A hose clamp hangs on the end of a steel arm on the robot's tilting head. The arm is 6 mm sheet, and its end is a strip 42 mm wide with two 9 mm holes, 100 mm apart along the strip. The clamp has M8 inserts, 20 deep, and lies on one face.

When the hose swings, it pulls with up to 150 N and works the thin sheet between and around the holes. I'd like a backing piece on the other face that stiffens the strip and spreads the load of the screw heads. The strip runs 64 mm past the midpoint of the holes. One edge closes in a little toward the arm: 60 mm back from that midpoint it is 17.8 mm from the line of the holes. It moves with the head, so keep it light. One per robot, 600 a year, in dust and oil mist.

Stiffness grows with the cube of thickness, so a thick light bar beats more steel sheet. A 30 x 15 mm bar of 6061 has 69 x 30 x 15³/12 against 210 x 42 x 6³/12 for the strip, about 3.7 times as stiff, and weighs some 140 g.

It is 120 mm long, which leaves 10 mm beyond each hole centre and stays on the strip. The 30 mm width leaves 6 mm of the strip free on each side at the tip, and 2.8 mm at the narrowest, at the bar's inner end.

Two plain 9 mm holes, 100 mm apart, match the arm's. An M8 x 35 screw goes through 15 + 6 mm and has 14 mm of thread in the insert.

The section comes as flat bar, so it is only sawn to length, drilled in a jig and tumbled.

The model, in build123d:

```python
"""Clamp plate."""

import math
from collections import namedtuple
from build123d import *

def polar(radius, angle, centre=(0, 0)):
    return (centre[0] + radius * math.cos(math.radians(angle)), centre[1] + radius * math.sin(math.radians(angle)))


STOCK = 3  # machining allowance on castings
PITCH = {3: 0.5, 4: 0.7, 5: 0.8, 6: 1, 8: 1.25, 10: 1.5, 12: 1.75, 16: 2, 20: 1.5, 24: 3, 42: 2}
CLEAR = {3: 3.4, 4: 4.5, 5: 5.5, 6: 6.6, 8: 9, 10: 11, 12: 13.5, 16: 17.5, 24: 30}
HOSE_CLAMP_SCREWS = [(0, -50), (0, 50)]
WAYS = {"+x": (1, 0, 0), "-x": (-1, 0, 0), "+y": (0, 1, 0), "-y": (0, -1, 0), "+z": (0, 0, 1), "-z": (0, 0, -1)}
CUT = Mode.SUBTRACT
Seat = namedtuple("Seat", "way level points d height cored spigot lead", defaults=(STOCK, 0, 0, 0))
Flat = namedtuple("Flat", "way level box height corner", defaults=(STOCK, 0))
Drill = namedtuple("Drill", "way level points d depth thread ream sink flat frame", defaults=(0, False, 0, False, Location()))
Keyseat = namedtuple("Keyseat", "way level points key")
Groove = namedtuple("Groove", "way level lines width height")


def point(way, level, uv):
    u, v = uv
    return {"x": (level, u, v), "y": (u, level, v), "z": (u, v, level)}[way[-1]]


def spot(way, level, uv=(0, 0), turn=0):
    """A place on a face that looks along way; uv are the other two coordinates, in the order x, y, z."""
    return Plane(point(way, level, uv), (0, 1, 0) if way[-1] == "x" else (1, 0, 0), WAYS[way]).location * Rot(0, 0, turn)


def around(centre, width, height):
    return (centre[0] - width / 2, centre[1] - height / 2, centre[0] + width / 2, centre[1] + height / 2)


def belt(circles):
    """The outline that wraps circles (u, v, radius) anticlockwise; a negative radius is a hollow."""
    normals = []
    for (u0, v0, r0), (u1, v1, r1) in zip(circles, circles[1:] + circles[:1]):
        normals.append(math.degrees(math.atan2(v1 - v0, u1 - u0) - math.acos((r0 - r1) / math.hypot(u1 - u0, v1 - v0))))
    with BuildSketch() as sketch:
        with BuildLine():
            for k, (u, v, r) in enumerate(circles):
                before, after, (*following, next_r) = normals[k - 1], normals[k], circles[(k + 1) % len(circles)]
                if r:
                    turn = (after - before) % 360 - 360 * (r < 0)
                    ThreePointArc(*(polar(r, before + turn * share, (u, v)) for share in (0, 0.5, 1)))
                Line(polar(r, after, (u, v)), polar(next_r, after, following))
        make_face()
    return sketch.sketch


def outline(corners):
    """A polygon of corners (u, v) or (u, v, radius)."""
    if sum(a[0] * b[1] - a[1] * b[0] for a, b in zip(corners, corners[1:] + corners[:1])) < 0:
        corners = corners[::-1]
    circles = []
    for before, (u, v, *radius), after in zip(corners[-1:] + corners, corners, corners[1:] + corners[:1]):
        centre, r = Vector(u, v), sum(radius)
        back, on = (Vector(before[:2]) - centre).normalized(), (Vector(after[:2]) - centre).normalized()
        if r:
            centre += (back + on) * (r / abs(on.cross(back).Z))
        circles.append((centre.X, centre.Y, math.copysign(r, on.cross(back).Z)))
    return belt(circles)


def oblong(box, radius=0):
    u0, v0, u1, v1 = box
    return outline([(u0, v0, radius), (u1, v0, radius), (u1, v1, radius), (u0, v1, radius)])


def slab(axis, lo, hi, sketch, edges=(0, 0)):
    """A sketch extruded from lo to hi along an axis, with the edges of its two ends rounded."""
    plane = {"x": Plane.YZ.offset(lo), "y": Plane.XZ.offset(-lo), "z": Plane.XY.offset(lo)}[axis]
    with BuildPart() as body:
        extrude(plane * sketch, hi - lo, dir=WAYS["+" + axis])
        for end, radius in zip((0, -1), edges):
            if radius:
                fillet([e for face in body.faces().group_by(Axis((0, 0, 0), WAYS["+" + axis]))[end] for e in face.edges()], radius)
    return body.part


def turned(profile, at=Location()):
    """A profile of (radius, z) revolved about z."""
    with BuildPart() as body:
        revolve(Plane.XZ * outline(profile), Axis.Z)
    return at * body.part


def key_shape(key, height):
    with BuildPart() as body:
        with BuildSketch():
            SlotOverall(key.length, key.width, rotation=90)
        extrude(amount=height)
    return body.part


def cutters(feature):
    """What one machined feature takes away."""
    if isinstance(feature, (Flat, Groove)):
        ends = sorted((feature.level, feature.level + (feature.height + 1) * sum(WAYS[feature.way])))
        shapes = [oblong(feature.box, feature.corner)] if isinstance(feature, Flat) else [belt([(*end, feature.width / 2) for end in line]) for line in feature.lines]
        return [slab(feature.way[1], *ends, shape) for shape in shapes]
    if isinstance(feature, Keyseat):
        tool = key_shape(feature.key, feature.key.height)
    elif isinstance(feature, Seat):
        r, core, top, lead = feature.d / 2, feature.spigot / 2, feature.height, feature.lead
        wall = [(r, top - lead), (r + lead, top), (r + lead, top + 1)] if lead and not core else [(r, top + 1)]
        stub = [(core - lead, top + 1), (core - lead, top), (core, top - lead)] if lead and core else [(core, top + 1)]
        tool = turned([(core, 0), (r, 0), *wall, *stub])
    else:
        r = feature.d / 2
        core = r - PITCH[feature.d] / 2 if feature.thread else r
        mouth = [(feature.sink / 2, 0), (r, r - feature.sink / 2)] if feature.sink else [(r, 0)]
        thread = [(r, -feature.thread), (core, -feature.thread)] if feature.thread else []
        tool = turned([(0, 0), *mouth, *thread, (core, -feature.depth), (0, -feature.depth - 0.6 * core * (not feature.flat))])
        return [feature.frame * spot(feature.way, feature.level, uv) * tool for uv in feature.points]
    return [spot(feature.way, feature.level, uv) * tool for uv in feature.points]


def machine(features):
    """Cuts the features from the part that is being built."""
    add([tool for feature in features for tool in cutters(feature)], mode=CUT)


CLAMP_PLATE_SIZE = (30, 120, 15)
CLAMP_PLATE_CUTS = [Drill("+z", CLAMP_PLATE_SIZE[2], HOSE_CLAMP_SCREWS, CLEAR[8], CLAMP_PLATE_SIZE[2] + 2)]
axis = "z"
lo = 0
hi = CLAMP_PLATE_SIZE[2]
section = oblong(around((0, 0), *CLAMP_PLATE_SIZE[:2]))
cuts = CLAMP_PLATE_CUTS

with BuildPart() as piece:
    add(slab(axis, lo, hi, section))
    machine(cuts)

result = piece.part
```
